- Cylindrical middle of a 270 l air receiver. It is also the frame of a workshop compressor, so everything else stands on it.
- Datum: x runs along the axis from the middle.
- Two dished heads, 500 outside diameter, meet it at x = -610 and 610.
- Round pipe sockets pass radially through the wall. 29.8 diameter: x 115 on top, x 100 and 282 at the rear. 21.8 diameter: x 60 on top, x 0 at the rear, x 520 at the bottom.
- Four feet support it at x = -410 and 410. Three saddles and a platform rest on its upper half.
- Pressure: 11 bar when the safety valve lifts; in use it swings between 8 and 10 bar, up to 20 times an hour.
- The whole machine weighs 225 kg.
- Moist compressed air inside, a workshop at 5 to 30 °C outside.
- 1,500 a year.

One cylinder has to hold 11 bar and carry the machine, so I use weldable pressure-vessel steel, P355, 3.04 thick.

- **Pressure.** Hoop stress away from the sockets is 1.1 MPa x 247 / 3.04 = 89 MPa, a quarter of the steel's yield.
- **Frame.** With all 225 kg at mid-span between feet 820 apart, the bending moment is 2,210 N x 820 / 4 = 453 N m. The section modulus is about 590,000 mm³, so this adds under 1 MPa. A separate base frame would only add steel.
- **Volume.** 494 bore x 1,220 long gives 234 l; the heads supply the rest.
- **Holes.** All six are laser-cut in the flat sheet, before rolling. Rolling shortens the sheet's inner face by 1.52 / 248.5, or 0.6%, which takes 0.2 off a 30 hole round the girth and would leave its socket no play. So the flat holes are cut 0.2 longer that way. Rolled to 30 and 22, they leave 0.1 round each socket, which centres it for welding.
- **Seam.** Rolling leaves one long weld, and that weld carries the full hoop stress. The holes lie only at top, rear and bottom, but the saddles are welded on down to 47° from the top and the platform's ends down to 67°, and their welds should not cross this one. So the seam goes at the front, 90° from the top, clear of them all and of the feet.

The model, in OpenSCAD:

```openscad
// Tank shell.

$fn = 96;

TANK_R = 250;
SEAM_X = 610;
TANK_T = 3.04;
SOCKET_D_G14 = 22;  // ISO 228 G1/4
SOCKET_D_G12 = 30;  // ISO 228 G1/2
SOCKET_L = 18;
RISER_L = 60;
SOCKET_R = 264;  // from the axis to a short socket's face
DRAIN_X = 520;
INLET_X = 115;
SENSOR_X = 60;
SAFETY_X = 100;
GAUGE_X = 0;
DRYER_X0 = 196;
CORE_X = 110;
CORE_PORT_X = 24;

// Directions of the ports, as rotations of the z axis
UP = [0, 0, 0];
DOWN = [180, 0, 0];
BACK = [-90, 0, 0];

// Each port: [point, direction]
TANK_DRAIN = [[DRAIN_X, 0, -SOCKET_R], DOWN];
TANK_OUTLET = [[DRYER_X0 + CORE_X - CORE_PORT_X, SOCKET_R, 0], BACK];
TANK_SAFETY = [[SAFETY_X, SOCKET_R, 0], BACK];
TANK_GAUGE = [[GAUGE_X, SOCKET_R, 0], BACK];
TANK_INLET = [[INLET_X, 0, SOCKET_R - SOCKET_L + RISER_L], UP];
TANK_SENSOR = [[SENSOR_X, 0, SOCKET_R - SOCKET_L + RISER_L], UP];

// Holes for the fittings at these places
module pierce(d, places, reach = 4) {
    for (place = places)
        translate(place[0])
            rotate(place[1])
                cylinder(h = 2 * reach, d = d, center = true);
}

module shell() {
    difference() {
        rotate([90, 0, 90])
            linear_extrude(height = 2 * SEAM_X, center = true)
                difference() {
                    circle(r = TANK_R, $fn = 360);
                    circle(r = TANK_R - TANK_T, $fn = 360);
                }
        pierce(SOCKET_D_G12, [TANK_OUTLET, TANK_SAFETY, TANK_INLET], reach = RISER_L + 5);
        pierce(SOCKET_D_G14, [TANK_DRAIN, TANK_GAUGE, TANK_SENSOR], reach = RISER_L + 5);
    }
}

shell();
```
